Between the shoulder and forearm of a toy robot goes one link that swivels above and hinges below; with two per robot, 200,000 are needed a year. The shoulder's two shells close round a 9 mm ball and pinch it, and their mouth lets a 5.4 mm neck tilt 16 degrees before the shells end 5.4 below the ball's centre. The forearm's 4 mm journal crosses 18.4 below that centre, between faces 5.6 apart, and at 90 degrees of bend the link's side comes to rest on a stop 4.2 from the journal's axis. The elbow must hold a forearm of about 6 g in any pose, without grease, and the neck must bear 10 N pressed sideways on the hand, 63 below the ball.

The neck governs. It is 5.4 outside, and I core it to only 2.2: π(5.4⁴ - 2.2⁴)/(32 x 5.4) = 15 mm³, which at acetal's 65 MPa bears 975 N mm. The neck begins 3.6 below the ball's centre, so that is about 16 N at the hand, against 10.

The ball would sink if it were solid, and its friction depends on being round. A 4.6 bore from the top leaves a wall of 2.2. Acetal suits a piece that rubs dry at both ends.

Below, the body is 8.4 wide, so its flat side meets the stop at 90 degrees, and 5.4 thick, which leaves 0.1 at each face. The eye has two ribs that pinch the journal by 0.08; they spring the eye slightly oval and hold about 28 mN m. Between eye and neck the body is hollowed to 1.5 walls. The injection mould parts through the ball, with a side core for its bore.

CAD program (FreeCAD, mm):

```python
"""Elbow link."""

import math
import FreeCAD as App
import Part
from FreeCAD import Vector

FINE_DRAFT = 0.6
PLAY = 0.2  # past the journal's radius, so that the friction ribs root in the bore's wall
LEAD_IN = 0.4
BORE_PLAY, RIB_W, BORE_LEAD_IN = 0.15, 0.8, 0.3
JOURNAL_GRIP = 0.08
ELBOW_RIBS = 2.4
JOURNAL_D = 4
BALL_D = 9
BALL_NECK_D = 5.4
BALL_BORE = 4.6
NECK_BORE = 2.2
LINK_L, LINK_W, LINK_TOP = 18.4, 8.4, -6.6
LINK_T = 5.4
LINK_WALL = 1.5
X, Y, Z = Vector(1, 0, 0), Vector(0, 1, 0), Vector(0, 0, 1)


def rect(x0, x1, z0, z1, y, radii):
    """A rectangle at y with four corner radii, from the lower left anticlockwise."""
    a, b, c, d = radii
    corners = [
        (x0 + a, z0 + a, a, 180),
        (x1 - b, z0 + b, b, 270),
        (x1 - c, z1 - c, c, 0),
        (x0 + d, z1 - d, d, 90),
    ]
    arcs = []
    for x, z, r, start in corners:
        angles = [math.radians(start + turn) for turn in (0, 45, 90)]
        arcs.append([Vector(x + r * math.cos(t), y, z + r * math.sin(t)) for t in angles])
    edges = []
    for i, arc in enumerate(arcs):
        edges.append(Part.Arc(*arc).toShape())
        edges.append(Part.LineSegment(arc[2], arcs[(i + 1) % 4][0]).toShape())
    return Part.Wire(edges)


def turned(axis, out, corners, at=Vector(0, 0, 0)):
    """A solid of revolution; corners are (place along the axis, radius), drawn towards out."""
    points = [at + axis * h + out * r for h, r in corners]
    return Part.Face(Part.makePolygon(points + [points[0]])).revolve(at, axis, 360)


def friction_ribs(d, grip, at, start, end):
    """Two opposite ribs that pinch a pin or journal of diameter d."""
    width = d + 2 * PLAY
    strip = Part.makeBox(width, end - start, RIB_W, at + Vector(-width / 2, start, -RIB_W / 2))
    r = (d - grip) / 2
    return strip.cut(turned(Y, Z, [(start - 1, 0), (start - 1, r), (end + 1, r), (end + 1, 0)], at))


def ribbed_bore(d, grip, at, mouth, end, ribs):
    """A running bore from its lead-in at mouth to end, with friction ribs on its last stretch."""
    r = (d + BORE_PLAY) / 2
    bore = turned(Y, Z, [(mouth, 0), (mouth, r + BORE_LEAD_IN), (mouth + BORE_LEAD_IN, r), (end, r), (end, 0)], at)
    return bore.cut(friction_ribs(d, grip, at, end - ribs, end))


def ball_core():
    """The stepped bore that cores the ball and its neck."""
    r, neck, end = BALL_BORE / 2, NECK_BORE / 2, LINK_TOP + 0.4
    return turned(Z, X, [(BALL_D / 2, 0), (BALL_D / 2, r), (-1, r - 0.1), (-2.4, neck), (end, neck - 0.1), (end, 0)])


def elbow_bore():
    return ribbed_bore(JOURNAL_D, JOURNAL_GRIP, Vector(0, 0, -LINK_L), -LINK_T / 2, LINK_T / 2, ELBOW_RIBS + LEAD_IN)


def link_pocket():
    """The pocket in the link's back, narrowing towards its floor."""
    depth = LINK_T - LINK_WALL
    inset = depth * math.tan(math.radians(FINE_DRAFT))
    x, z0, z1 = half - LINK_WALL, half - LINK_L, LINK_TOP - 2
    mouth = rect(-x, x, z0, z1, LINK_T / 2, (0.6,) * 4)
    floor = rect(-x + inset, x - inset, z0 + inset, z1 - inset, LINK_T / 2 - depth, (0.6 - inset,) * 4)
    return Part.makeLoft([mouth, floor], True, True)


half = LINK_W / 2
ball = Part.makeSphere(BALL_D / 2)
neck = Part.makeCylinder(BALL_NECK_D / 2, 1 - LINK_TOP, Vector(0, 0, LINK_TOP - 1))

profile = rect(-half, half, -LINK_L - half, LINK_TOP, -LINK_T / 2, (half - 0.1, half - 0.1, 1.4, 1.4))
body = Part.Face(profile).extrude(Vector(0, LINK_T, 0))
rims = [e for e in body.Edges if abs(abs(e.CenterOfMass.y) - LINK_T / 2) < 1e-4]
body = body.makeFillet(0.4, rims)

link = ball.fuse(neck).removeSplitter()
link = link.fuse(body).removeSplitter()
for tool in (ball_core(), elbow_bore(), link_pocket()):
    link = link.cut(tool)

result = link.removeSplitter()
Part.show(result)
```
